Two optical receptacles pass through the front wall of a shielded module. This part blocks radio noise around them and also pushes both receptacles back against their seats.

- It sits in a slot of the metal shell, 10.8 mm wide, 4.69 mm high and 1.6 mm long in the direction of the fibres. A lid closes one long side.
- Receptacle necks: Ø2.92 mm, 3.125 mm either side of the slot's centre.
- Behind the slot's front wall, at 0.65 mm, stand the receptacles' Ø4 mm flanges, which press on the part.
- It is pushed onto both necks before the optics are laid in the shell.
- Contact is needed with the shell, the lid and both necks.
- 0 to 70 °C; one per module, 50,000 a year.

One conductive silicone sheet can seal both necks and act as the spring behind the flanges, so no separate spring is needed. It is die-cut from 0.8 mm stock with a nickel-graphite filler.

In the 0.65 mm space it is squeezed by 0.15 mm, or 19%, and that pushes each flange rearward.

The outline is 11.1 × 4.99 mm, which is 0.15 mm over the slot on every edge, so it touches the shell and the lid all round. The corners are rounded by 0.5 mm. The 2.8 mm holes stretch by 0.12 mm over the necks and hold the sheet in place while the optics are handled.

Rubber changes shape but hardly volume. The rest of the 1.6 mm slot, around the flanges, gives it room to bulge.

CAD program (CadQuery, mm):

```python
"""Port gasket."""

import cadquery as cq

PORT, PORT_Y = 4.69, 6.25 / 2
SEAL_T = 0.8
SEAL_Y = 5.4
SQUEEZE = 0.15
SEAL_W, SEAL_H, SEAL_R, SEAL_HOLE = 2 * (SEAL_Y + SQUEEZE), PORT + 2 * SQUEEZE, 0.5, 2.8

gasket = (
    cq.Workplane("XY")
    .box(SEAL_H, SEAL_W, SEAL_T, centered=(True, True, False))
    .edges("|Z")
    .fillet(SEAL_R)
    .faces(">Z")
    .workplane(origin=(0, 0, SEAL_T))
    .pushPoints([(0, PORT_Y), (0, -PORT_Y)])
    .hole(SEAL_HOLE)
)

result = gasket
```
